Two equal links, side by side, form the upper half of the toggle in a 25 kN crimping press; each hangs from a fixed 20 mm pin and pushes on a 20 mm knee pin 38 mm away, swinging between 36° and 6.6° from the vertical up to 1,000 times an hour. Each has a lane 10.8 mm wide between the toggle's lower half and a frame plate, and in the same lane the crosshead's ears come within 19.5 mm of the knee pin's axis. If the press stalls at 6 bar, the pair carries an estimated 31 kN in compression, while on the way up it only lifts the ram; bought bronze bushes of 24 mm outside diameter, rated at 100 N/mm², suit both pins, and 600 links are needed a year.

Each link takes half of the stall force, 15.5 kN, as a short strut.

- **Thickness:** 10 mm leaves 0.8 mm of play in the lane. A bush as long as the link is thick then carries 15,500 / (20 x 10) = 78 N/mm², within its rating of 100.
- **Outline:** both ends have a 16 mm radius, which keeps 3.5 mm from the crosshead's ears and leaves 4 mm of wall around the 24 mm seats. That is enough, because the force enters from the pins toward the middle, where the full 32 x 10 mm section carries 48 N/mm².
- **Seats:** both are reamed in one set-up, so the two links of a press match in length and share the load.

The link is milled from 42CrMo4 flat bar that is already heat-treated, so no later hardening can shift the bores. It is blackened, and has no left or right hand.

The part in build123d (millimetres):

```python
"""Toggle link."""

from math import acos, cos, degrees, radians, sin
from build123d import *

UP = (0, 0, 1)
STANDS = (Align.CENTER, Align.CENTER, Align.MIN)


def polar(centre, radius, angle):
    return centre[0] + radius * cos(radians(angle)), centre[1] + radius * sin(radians(angle))


LINK_L = 38
LINK_R = 16
LINK_T = 10
TOGGLE_BUSH_D = 24


def arm(hub_r, tip_r, length, angle=0):
    """Two circles and their tangents: the hub at the origin, the tip so far out at that angle."""
    flank, tip = degrees(acos((hub_r - tip_r) / length)), polar((0, 0), length, angle)
    end = [polar(tip, tip_r, angle + a) for a in (-flank, 0, flank)]
    hub = [polar((0, 0), hub_r, angle + a) for a in (flank, 180, -flank)]
    return Face(Wire([Edge.make_three_point_arc(*end), Edge.make_line(end[2], hub[0]), Edge.make_three_point_arc(*hub), Edge.make_line(hub[2], end[0])]))


def facing(point, way, x_way=None):
    """The place whose z runs that way."""
    return Plane(point, x_dir=x_way, z_dir=way).location


def bore(points, way, d, depth):
    """Flat-bottomed or through holes from points on a face."""
    with Locations(*[facing(p, way) for p in points]):
        Cylinder(d / 2, depth, align=STANDS, mode=Mode.SUBTRACT)


with BuildPart() as link:
    extrude(arm(LINK_R, LINK_R, LINK_L), LINK_T)
    bore([(0, 0, 0), (LINK_L, 0, 0)], UP, TOGGLE_BUSH_D, LINK_T)

result = link.part
```
